Design the small gear that steers the drive wheel of a driverless pallet truck, meshing with a gear of 105 teeth, module 2, 20° pressure angle and 14 mm face width at a centre distance of 135 mm. It sits on a 16 mm gearhead shaft with a 5 mm key; measured up from the large gear's lower face, the shaft ends at 0 with an M5 thread in its end, and its shoulder is at 26 mm. Torque is 40 N m continuous and 86 N m at peak, in both directions, the gears run open and greased 250 mm above a warehouse floor, and we build 300 trucks a year.

Centre distance and module leave no choice of teeth: 135 − 105 = 30. The peak torque puts 86 / 0.030 = 2.9 kN on a tooth, or roughly 285 MPa at its root over the 14 mm mesh. With dust in open grease as well, I take 42CrMo4 with induction-hardened teeth.

The toothed part is 16 mm wide, so it overlaps the large gear by 1 mm on each side and small height errors cost no contact. Teeth are cut 0.16 mm thin for backlash.

A 32 mm hub brings the length to 27 mm. It reaches the shaft's shoulder, and at the other end the gear stands 1 mm past the shaft, so a washer under the end screw clamps the gear and not the shaft. The hub is smaller than the tooth roots, which lets the hob run out. The keyway is broached 5 mm wide and 2.3 mm deep right through, and the bore is ground after hardening.

The model, in CadQuery:

```python
"""Steering pinion. An end screw draws its hub against the shaft's shoulder.

z = 0 is the pinion's lower end, 1 mm below the large gear's lower face; the hub points up.
"""

from math import acos, cos, degrees, radians, sin, tan
import cadquery as cq

MODULE = 2
BACKLASH = 0.16
PINION_TEETH = 30
PINION_W = 16
PINION_HUB_D = 32
PINION_H = 27
PINION_BORE = 16
PINION_KEY = 5
PINION_KEYWAY = 2.3


def polar(radius, angle):
    return radius * cos(radians(angle)), radius * sin(radians(angle))


def toothed(teeth):
    """A spur gear's outline as the hob leaves it, 20 degree involute, with a tooth on +x."""
    pitch = MODULE * teeth / 2
    base, tip, root = pitch * cos(radians(20)), pitch + MODULE, pitch - 1.25 * MODULE

    def half_tooth(r):
        pressure = acos(min(base / r, 1))
        return 90 / teeth + degrees(tan(radians(20)) - radians(20) - tan(pressure) + pressure - BACKLASH / 2 / pitch)

    flank = [root, pitch - MODULE / 2, pitch + MODULE / 4, tip]
    outline = cq.Workplane("XY").moveTo(*polar(root, -half_tooth(root)))
    for at in (k * 360 / teeth for k in range(teeth)):
        rising, falling = ([polar(r, at + s * half_tooth(r)) for r in flank] for s in (-1, 1))
        outline = (
            outline.spline(rising[1:], includeCurrent=True)
            .threePointArc(polar(tip, at), falling[-1])
            .spline(falling[-2::-1], includeCurrent=True)
            .threePointArc(polar(root, at + 180 / teeth), polar(root, at + 360 / teeth - half_tooth(root)))
        )
    return outline.close()


def small_gear(teeth, width, hub_d, height, bore):
    return (
        toothed(teeth)
        .extrude(width)
        .union(cq.Workplane("XY", origin=(0, 0, width)).circle(hub_d / 2).extrude(height - width))
        .cut(cq.Workplane("XY").circle(bore / 2).extrude(height))
        .faces(">Z")
        .edges(cq.selectors.RadiusNthSelector(0))
        .chamfer(0.5)
    )


keyway = cq.Workplane("XY").box(
    PINION_BORE / 2 + PINION_KEYWAY, PINION_KEY, PINION_H, centered=(False, True, False)
)  # DIN 6885 keyway

pinion = small_gear(PINION_TEETH, PINION_W, PINION_HUB_D, PINION_H, PINION_BORE).cut(keyway)

result = pinion
```
